Closes the front outer corner of the left housing's base on a driverless warehouse truck.

- Datum: x = 0 at the housing's front face, positive forward; y from the truck's centre line; z from the floor.
- Inner side: a longitudinal plate whose outer face is at y = 535.
- Outer side: an 8 mm side plate with its outer face at y = 960. Its top edge is at z = 300 ahead of x = −133, and rises to z = 757 behind that.
- Above: a steel shelf, top at z = 757, that carries about 110 kg of pump and tank; its front edge needs support.
- Ahead: a cross plate whose rear face is at x = 0, with a 40 mm cable opening centred at y = 900, z = 305. The cables must get through.
- The outside is in view and gets knocked by loads.
- 150 a year.

Two faces meet at a corner that people see and loads hit. I fold them from one 8 mm S235 plate, so there is no weld to grind along that edge; the inside radius is 10 mm.

The front face runs from y = 535 to 960, and the return goes back to x = −128, 5 mm short of the side plate's step. The 8 mm matches the side plate, so the return stands squarely on its top edge and both outsides are flush.

The wall is 457 mm tall, from z = 300 to 757. That puts its top level with the shelf's, and the shelf's front and side edges can be welded to its inner faces.

The 40 mm cable hole is centred only 5 mm above the lower edge, so it comes out as an open notch in line with the opening ahead. Laser cutting makes it along with the outline.

The part in build123d (millimetres):

```python
"""Left wall."""

import math
from build123d import *

FORE = (1, 0, 0)
HALF_WIDTH = 960
SEAM = 300
WAIST = 757
WALL_T = 8
SIDE_Y = HALF_WIDTH - WALL_T
DOOR_SEAM = -133
SEAM_GAP = 5
SPINE_Y, SPINE_T = 520, 15
LEG_Y = SPINE_Y + SPINE_T
MOTOR_LOOM = (900, 305)
LOOM_WAY_D = 40


def along(point, way, x=None):
    """A place at point whose z looks along way."""
    return Location(Plane(origin=tuple(point), z_dir=tuple(way), x_dir=x))


def contour(*corners, mode=Mode.ADD):
    """A closed outline in the sketch at hand; a corner's third number rounds it."""
    runs = []
    for k, corner in enumerate(corners):
        here, before, after = (Vector(c[0], c[1]) for c in (corner, corners[k - 1], corners[(k + 1) % len(corners)]))
        if len(corner) < 3:
            runs.append([here])
            continue
        a, b, r = (before - here).normalized(), (after - here).normalized(), corner[2]
        half = math.radians(a.get_angle(b)) / 2
        runs.append([here + a * (r / math.tan(half)), here + (a + b).normalized() * (r / math.sin(half) - r), here + b * (r / math.tan(half))])
    edges = []
    for run, following in zip(runs, runs[1:] + runs[:1]):
        if len(run) == 3:
            edges.append(Edge.make_three_point_arc(*run))
        if (following[0] - run[-1]).length > 1e-6:
            edges.append(Edge.make_line(run[-1], following[0]))
    add(Face(Wire(edges)), mode=mode)


def bent(line, t, r):
    """The section of a folded sheet: thickness t on the right of line, inside radius r."""
    line = [Vector(*p) for p in line]
    ways = [(b - a).normalized() for a, b in zip(line, line[1:])]
    right = [Vector(w.Y, -w.X) for w in ways]
    near, far = [(line[0].X, line[0].Y)], [tuple(line[0] + right[0] * t)[:2]]
    for k in range(1, len(ways)):
        turns_left = ways[k - 1].cross(ways[k]).Z > 0
        out = line[k] + (right[k - 1] + right[k]) * (t / (1 + right[k - 1].dot(right[k])))
        near.append((line[k].X, line[k].Y, r if turns_left else r + t))
        far.append((out.X, out.Y, r + t if turns_left else r))
    contour(*near, (line[-1].X, line[-1].Y), tuple(line[-1] + right[-1] * t)[:2], *far[::-1])


def drill(d, depth, points, face):
    """Holes at points of a face that looks along face."""
    with Locations(*[along(p, face) for p in points]):
        Hole(d / 2, depth)


with BuildPart() as p:
    with BuildSketch(Plane.XY.offset(SEAM)):
        bent([(-WALL_T, LEG_Y), (-WALL_T, SIDE_Y), (DOOR_SEAM + SEAM_GAP, SIDE_Y)], WALL_T, 10)
    extrude(amount=WAIST - SEAM)
    drill(LOOM_WAY_D, WALL_T, [(0, *MOTOR_LOOM)], FORE)

result = p.part
```
